At each end of a robot's hollow lower arm a round opening, 240 mm across, gives access to the reducer's screws and lets the harness in along the joint's axis. Each opening needs a lid that also holds a conduit fitting exactly on that axis. The flat face round the opening is 274 across and has six M6 threads, 10 deep, on a 256 circle, the first at 30°. The fitting has an M63 × 1.5 thread 11 long, a 70 mm hexagon that seats outside and a nut 5 thick inside. It carries only the conduit's weight and tug. Dust must stay out, and fitters will take the lid off on site. With two to an arm, 600 a year are needed.

Nothing here carries a real load, so a flat disc of mild steel, laser cut and painted, is enough; one cut gives the rim and all the holes, with no tool to pay for.

The sheet is 3 mm thick. Together with the 5 mm nut it takes up 8 of the fitting's 11 mm of thread. The middle hole is 63.6, which leaves the M63 thread 0.3 a side and keeps the conduit on the joint's axis.

At 272 across, the disc stays 1 mm inside the edge of its face. Six 6.6 holes on the 256 circle leave 4.7 mm of flat metal between each hole and the opening, a closed strip for liquid sealant against the dust.

The part in build123d (millimetres):

```python
"""Hub cover."""

import math
from build123d import *

CLEAR = {3: 3.4, 4: 4.5, 5: 5.5, 6: 6.6, 8: 9, 10: 11, 12: 13.5, 16: 17.5, 20: 22}
HUB_COVER_D = 272
HUB_COVER_T = 3
HUB_COVER_RING = (256, 6)


def polar(radius, angle, about=(0, 0)):
    return about[0] + radius * math.cos(math.radians(angle)), about[1] + radius * math.sin(math.radians(angle))


def ring(circle, count, *_, start=None):
    """Points on a bolt circle."""
    return [polar(circle / 2, (180 / count if start is None else start) + 360 * k / count) for k in range(count)]


SWIVEL_HOLE = 63.6

with BuildPart() as cover:
    with BuildSketch():
        Circle(HUB_COVER_D / 2)
        Circle(SWIVEL_HOLE / 2, mode=Mode.SUBTRACT)
        with Locations(*ring(*HUB_COVER_RING)):
            Circle(CLEAR[6] / 2, mode=Mode.SUBTRACT)
    extrude(amount=HUB_COVER_T)

result = cover.part
```
